Lower shell of an outdoor control unit with a 230 V supply inside. Datum: middle of the keypad, z out of the face, mm.

- Upper shell: rim at z = −43, a rounded square of half sizes 100 by 103. Its four screw bosses end at z = −32, x = ±48, y = ±63. A soft seal fills the 13 mm down to this shell's rim.
- Tray below: flat at z = −92, reaching to y = 61. Two 4.2 screws come up at x = ±30, y = 48. A lip 70 wide and 16 high stands at y = −94 to −91.
- Supply board: underside at z = −81, holes at x = ±58, y = ±32.5.
- M16 cable socket at the right (y = −25) and M16 gland at the left (y = 25), both at z = −73.
- A 14 mm vent patch, stuck inside, must breathe toward the ground.
- Rain, sun, about 10 W of heat. 20,000 a year.

Mains parts call for a flame-retardant shell, so I mould it in PC-ABS V0 with 2.5 mm walls. Over the top 13 mm they thicken to 4.6 mm at the rim, which carries seal and spigot. How it ages in the sun is to be tested.

- A spigot, 1.7 mm thick at its foot and 1.0 mm at its top, rises 16 mm from the rim. It backs the seal over its whole height and enters the upper shell by 3 mm, which lines the halves up.
- The upper bosses end 60 mm above the floor. Tubes 15.4 mm across rise to them, bored 10.8 mm from below, so that 16 mm screws do the job of ones over 70 mm long. Their ends meet the upper bosses and fix the seal's gap.
- Each port has a recess 30 mm wide, whose flat is 24 mm wide between the corner radii and has 1° of draft, so that nut and gasket seat squarely. A slide forms its 16.3 mm hole.
- A notch 74 mm wide and 17 mm high clears the tray's lip.
- Small bosses carry the supply 8.5 mm above the inner floor, which leaves room to lead heat into the shell.
- The 6 mm vent hole is at x = 33, y = 72, beyond the tray.

CAD program (build123d, mm):

```python
"""Unit back."""

import math
from build123d import *

SLOPE = 0.0105  # draft, 0.6 degrees
SHELL = 2.5  # covers
BOSS, PILOT, CLEAR = 8.6, 3.3, 4.6  # for a 4.2 thread-forming screw
SMALL_BOSS = 6.2
SMALL_PILOT = 2.3
FULLNESS = 3
FAR_FULLNESS = 3.8
UNIT_TOP = [(-43, 100, 103), (-30, 99, 101.5), (-17, 96, 97.5), (-7, 91, 91.5), (0, 85, 84)]  # z, half width, half length
UNIT_BACK = [(-56, 100, 103), (-69, 97.5, 100.5), (-82, 91.5, 95), (-92, 83, 87)]
UNIT_SCREWS, UNIT_SEAM = [(x, y) for x in (-48, 48) for y in (-63, 63)], -32
UNIT_FIXINGS = [(-30, 48), (30, 48)]
SUPPLY_HOLES = (58, 32.5)
SUPPLY_Z = -81
PORT_X, PORT_Z, OUTPUT_Y, MAINS_Y, PORT_DRAFT = 86, -73, -25, 25, 1
BREATHER_AT = (33, 72)
BREATHER_HOLE = 6
UP, DOWN = (0, 0, 1), (0, 0, -1)
SIDES = (1, -1)  # signs for places mirrored about the middle


def polar(r, angle):
    return r * math.cos(math.radians(angle)), r * math.sin(math.radians(angle))


def oblong(x0, x1, y0, y1, r=0):
    return [(x0, y0, r), (x1, y0, r), (x1, y1, r), (x0, y1, r)]


def centred(half, y0, y1, r=0):
    return oblong(-half, half, y0, y1, r)


def outline(corners, inset=0):
    """A closed wire through corners (x, y, radius), moved inward by inset."""
    points = [Vector(c[0], c[1]) for c in corners]
    sense = math.copysign(1, sum(a.cross(b).Z for a, b in zip(points, points[1:] + points[:1])))
    ends = []
    for k, point in enumerate(points):
        come, go = (point - points[k - 1]).normalized(), (points[(k + 1) % len(points)] - point).normalized()
        turn = math.atan2(come.cross(go).Z, come.dot(go))
        corner = point + Vector(UP).cross(come + go) * (sense * inset / (1 + come.dot(go)))
        radius = corners[k][2] if len(corners[k]) > 2 else 0
        reach = max(radius - inset * math.copysign(1, turn * sense), 0.3) * math.tan(abs(turn) / 2) if radius else 0
        ends.append((corner - come * reach, come, corner + go * reach))
    edges = []
    for (start, come, end), following in zip(ends, ends[1:] + ends[:1]):
        if start != end:
            edges.append(Edge.make_tangent_arc(start, come, end))
        edges.append(Edge.make_line(end, following[0]))
    return Wire(edges)


def sketch(corners, z=0, inset=0, on=Plane.XY):
    return on.offset(z) * Face(outline(corners, inset))


def block(corners, z0, z1, inset=0, on=Plane.XY, slope=SLOPE):
    """An outline drawn from z0 to z1, narrowing by the draft as it goes."""
    if not slope:
        return Solid.extrude(sketch(corners, z0, inset, on), on.z_dir * (z1 - z0))
    return Solid.make_loft([on.offset(z) * outline(corners, inset + abs(z - z0) * slope) for z in (z0, z1)], ruled=True)


def peg(at, d, length, way=UP, slope=SLOPE):
    """A boss or a cored hole: d across where it starts, narrowing by the draft."""
    return Solid.make_cone(d / 2, d / 2 - length * slope, length, Plane(at, z_dir=way))


def pin(at, d, length, way=UP):
    return Solid.make_cylinder(d / 2, length, Plane(at, z_dir=way))


def cut(*solids):
    add(list(solids), mode=Mode.SUBTRACT)


def grid(half_x, half_y):
    return [(i * half_x, j * half_y) for i in SIDES for j in SIDES]


def cushion(a, b, z, far=FAR_FULLNESS):
    """The unit's plan: between an ellipse and a square, and fuller at its far corners."""
    points = []
    for x, y in (polar(1, angle) for angle in range(0, 360, 15)):
        power = far if y > 0 else FULLNESS
        reach = (abs(x) ** power + abs(y) ** power) ** (-1 / power)
        points.append(Vector(a * x * reach, b * y * reach, z))
    return Wire([Edge.make_spline(points, periodic=True)])


def unit_shell(rows, inset):
    """A half of the unit, from its open rim to its flat face."""
    way = math.copysign(1, rows[-1][0] - rows[0][0])
    last = len(rows) - 1
    return Solid.make_loft([cushion(a - inset * (1 - 0.5 * (k / last) ** 2), b - inset * (1 - 0.5 * (k / last) ** 2), z - way * inset * (k / last) ** 2) for k, (z, a, b) in enumerate(rows)])


def cushion_block(a, b, z0, z1, slope=0):
    return Solid.make_loft([cushion(a - abs(z - z0) * slope, b - abs(z - z0) * slope, z) for z in (z0, z1)], ruled=True)


def unit_back_body(inset):
    """The lower half, with flats for its ports and a notch for the tray's lip."""
    floor, slope = UNIT_BACK[-1][0], math.tan(math.radians(PORT_DRAFT))
    roof = PORT_Z + 13 + inset
    flat = PORT_X + (roof - PORT_Z) * slope
    with BuildPart() as body:
        add(unit_shell(UNIT_BACK, inset))
        cut(block(oblong(flat, 130, OUTPUT_Y - 15, OUTPUT_Y + 15, 3), roof, floor - 2, -inset, slope=-slope),
            block(oblong(-130, -flat, MAINS_Y - 15, MAINS_Y + 15, 3), roof, floor - 2, -inset, slope=-slope),
            block(centred(37, -130, -90, 3), floor + 17 + inset, floor - 2, -inset, slope=-slope))
    return body.part


rim, a, b = UNIT_BACK[0]
floor = UNIT_BACK[-1][0]
lip = UNIT_TOP[0][0] + 3
with BuildPart() as back:
    add(unit_back_body(0))
    add(cushion_block(a - 2.9, b - 2.9, rim - 1, lip, 0.03))  # spigot
    cut(unit_back_body(SHELL) & cushion_block(a - 4.6, b - 4.6, rim, floor, SLOPE), cushion_block(a - 4.6, b - 4.6, rim, lip + 1, -SLOPE))
    add([*(peg((x, y, floor + 1), 15.4, UNIT_SEAM - floor - 1) for x, y in UNIT_SCREWS), *(peg((x, y, floor + 1), BOSS, 12) for x, y in UNIT_FIXINGS),
         *(peg((x, y, floor + 1), SMALL_BOSS, SUPPLY_Z - floor - 1) for x, y in grid(*SUPPLY_HOLES))])
    cut(*(peg((x, y, floor), 10.8, UNIT_SEAM - SHELL - floor) for x, y in UNIT_SCREWS), *(pin((x, y, floor), CLEAR, 70) for x, y in UNIT_SCREWS),
        *(pin((x, y, floor), PILOT, 11) for x, y in UNIT_FIXINGS), *(pin((x, y, SUPPLY_Z), SMALL_PILOT, 9, DOWN) for x, y in grid(*SUPPLY_HOLES)),
        *(pin((side * (PORT_X + 1), y, PORT_Z), 16.3, 5, (-side, 0, 0)) for side, y in ((1, OUTPUT_Y), (-1, MAINS_Y))))
    cut(pin((*BREATHER_AT, floor), BREATHER_HOLE, SHELL))

result = back.part
```
